The right-hand post of a wafer-cassette cradle is tall and has little foot of its own. We need the part that ties it down and keeps it square. X is from the cradle's middle, Y forward from its tilt axis, Z from the top of the tray, all in mm.

The post offers a flat outer face at X 115.5, from Y 92 to 122 and up to Z 209, with M5 threads at Y 100 and Z 27.5, 108.5 and 189.5. From Z 8.5 up, a lip on the post, out to X 124.5, closes off the space in front of Y 122.

Under the 1.5 tray, which ends at X 135.5, the cradle has M4 threads at X 126.5 and Y 22, 66.5 and 111. Their washers are 9 across. A guide rail fills the space inside X 115.2.

Worst load: a hand pushing forward with 75 N on the hood, at Z 238, all taken by this side. Vacuum, 15 to 60 °C, 150 a year.

An upright and a foot, milled as one piece from 6061-T6 plate, give two faces that are square without a weld or a bend. The aluminium stays bare.

The upright is 6 thick and 37 deep, and runs the post's full 209 height, so three M5 screws hold the post over its length. Its front edge ends at Y 122, against the post's lip. A forward push bends it in its deep direction: just above the foot, 75 × 230 / 1369 = 13 MPa.

The foot is 7.5 thick and 124 long, from Y −2 to 122. Its length resists tipping: about the front edge, the rearmost M4 screw alone would hold 75 × 238 / 100 = 179 N.

The foot reaches out to the tray's edge at X 135.5. That puts the M4 washers on the outside, 0.5 clear of the upright. The inner face at X 115.5 leaves 0.3 to the rail. A 6.5 radius joins the upright's rear edge to the foot.

The part in CadQuery (millimetres):

```python
"""Right bracket. Upright and foot that hold a post square on the cradle. z = 0 on the tray."""

import cadquery as cq

CLAMP_D = 9.525
CLEAR = {3: 3.4, 4: 4.5, 5: 5.5, 6: 6.6, CLAMP_D: 10.3}
CORNER_R = {6: 3.5, 8: 4.5, 12: 6.5, 16: 8.5, 20: 10.5}  # inside corners, by the diameter of their cutter
CRADLE_TOP = 133
TRAY_T = 1.5
TRAY_X = 135.5
TRAY_TOP = CRADLE_TOP + TRAY_T
HEADROOM = 3.5
POST_TOP = 340 + HEADROOM
BRACKET_X, BRACKET_Y = (115.5, 121.5), (85, 122)
BRACKET_SCREW_Y, BRACKET_SCREW_Z = 100, (162, 243, 324)
FOOT_X, FOOT_REAR, FOOT_T, FOOT_SCREWS = TRAY_X, -2, 7.5, [(126.5, y) for y in (22, 66.5, 111)]
POST_H = POST_TOP - TRAY_TOP

upright = (
    cq.Workplane("YZ", origin=(BRACKET_X[0], 0, 0))
    .polyline([
        (FOOT_REAR, 0),
        (BRACKET_Y[1], 0),
        (BRACKET_Y[1], POST_H),
        (BRACKET_Y[0], POST_H),
        (BRACKET_Y[0], FOOT_T),
        (FOOT_REAR, FOOT_T),
    ])
    .close()
    .extrude(BRACKET_X[1] - BRACKET_X[0])
    .edges("|X")
    .edges(cq.selectors.NearestToPointSelector((sum(BRACKET_X) / 2, BRACKET_Y[0], FOOT_T)))
    .fillet(CORNER_R[12])
)

foot = cq.Workplane("XY", origin=(BRACKET_X[0], FOOT_REAR, 0)).box(
    FOOT_X - BRACKET_X[0], BRACKET_Y[1] - FOOT_REAR, FOOT_T, centered=False
)

bracket = (
    upright.union(foot)
    .copyWorkplane(cq.Workplane("XY", origin=(0, 0, FOOT_T)))
    .pushPoints(FOOT_SCREWS)
    .hole(CLEAR[4])
    .copyWorkplane(cq.Workplane("YZ", origin=(BRACKET_X[1], 0, 0)))
    .pushPoints([(BRACKET_SCREW_Y, z - TRAY_TOP) for z in BRACKET_SCREW_Z])
    .hole(CLEAR[5])
)

result = bracket
```
